The holding brake of a servo motor clamps a steel disc between two flat steel faces with 488 N, and the disc needs friction material that holds 9 N m even when friction falls to 0.28. Centred on the shaft, the disc is 70 mm across and 1.52 mm thick with eight 6 mm round notches in its rim; the steel faces reach from 50 to 92 mm diameter and stand 5.4 mm apart when the brake is open, of which 0.2 mm must stay free. Three 7 mm posts on an 83 mm circle pass outside the disc, the brake holds but does not stop the shaft, and 10,000 are made a year.

Torque sets the radius. Two faces at 33.75 mm mean radius hold 488 × 0.28 × 2 × 0.03375 = 9.2 N m, so the ring runs from 60 to 75 mm diameter. Its rim stays 0.5 mm clear of the posts.

A phenolic friction compound is pressed hot round the disc's rim in one piece. It fills the eight notches, which key it against turning, so the torque does not hang on the bond alone. There are also no glue lines to add their scatter to the thickness.

Both sides are then faced to 5.2 mm overall, which leaves the 0.2 mm of free gap. About 1.84 mm of compound lies on each side of the steel. The edges have 3° of draft from the middle outward, so the ring leaves both halves of the mould.

The model, in FreeCAD:

```python
"""Brake lining."""

import math

import FreeCAD as App
import Part
from FreeCAD import Vector

CORE_DRAFT = 3
DISC_D, DISC_T, DISC_NOTCHES, DISC_NOTCH_D = 70, 1.52, 8, 6  # notches in its rim key the lining
LINING_D, LINING_BORE, LINING_T = 75, 60, 5.2  # its rim runs 0.5 clear of the posts


def lean(height, angle):
    return height * math.tan(math.radians(angle))


def half_section(points):
    """A half section through corners (r, z), to be revolved about z."""
    corners = [Vector(r, 0, z) for r, z in points]
    return Part.Face(Part.makePolygon(corners + corners[:1]))


def polar(radius, angle):
    return Vector(radius * math.cos(angle), radius * math.sin(angle), 0)


def disc_outline():
    rim, notch, fillet = DISC_D / 2, DISC_NOTCH_D / 2, 1
    pitch = 2 * math.pi / DISC_NOTCHES

    # One notch on the x axis: the fillet touches the rim and the notch from inside the disc
    a = math.acos(((rim - fillet) ** 2 + rim ** 2 - (notch + fillet) ** 2) / (2 * (rim - fillet) * rim))
    notch_centre = Vector(rim, 0, 0)
    centre = polar(rim - fillet, a)
    to_rim = polar(1, a)
    to_notch = (notch_centre - centre).normalize()
    side = [centre + to_notch * fillet,
            centre + (to_rim + to_notch).normalize() * fillet,
            centre + to_rim * fillet]
    points = [Vector(p.x, -p.y, 0) for p in reversed(side)]
    points += [Vector(rim - notch, 0, 0)] + side
    points += [polar(rim, pitch / 2), polar(rim, pitch - a)]

    edges = []
    for i in range(DISC_NOTCHES):
        turn = App.Rotation(Vector(0, 0, 1), (i + 0.5) * 360 / DISC_NOTCHES)
        p = [turn.multVec(point) for point in points]
        for j in (0, 2, 4, 6):  # fillet, notch, fillet, rim
            edges.append(Part.Arc(p[j], p[j + 1], p[j + 2]).toShape())
    return Part.Face(Part.Wire(edges))


t = LINING_T

draft = lean(t / 2, CORE_DRAFT)
ring = half_section([(LINING_BORE / 2, 0), (LINING_BORE / 2 + draft, -t / 2), (LINING_D / 2 - draft, -t / 2), (LINING_D / 2, 0),
                     (LINING_D / 2 - draft, t / 2), (LINING_BORE / 2 + draft, t / 2)]).revolve(Vector(0, 0, 0), Vector(0, 0, 1), 360)
disc = disc_outline().extrude(Vector(0, 0, DISC_T))
disc.translate(Vector(0, 0, -DISC_T / 2))

result = ring.cut(disc)
Part.show(result)
```
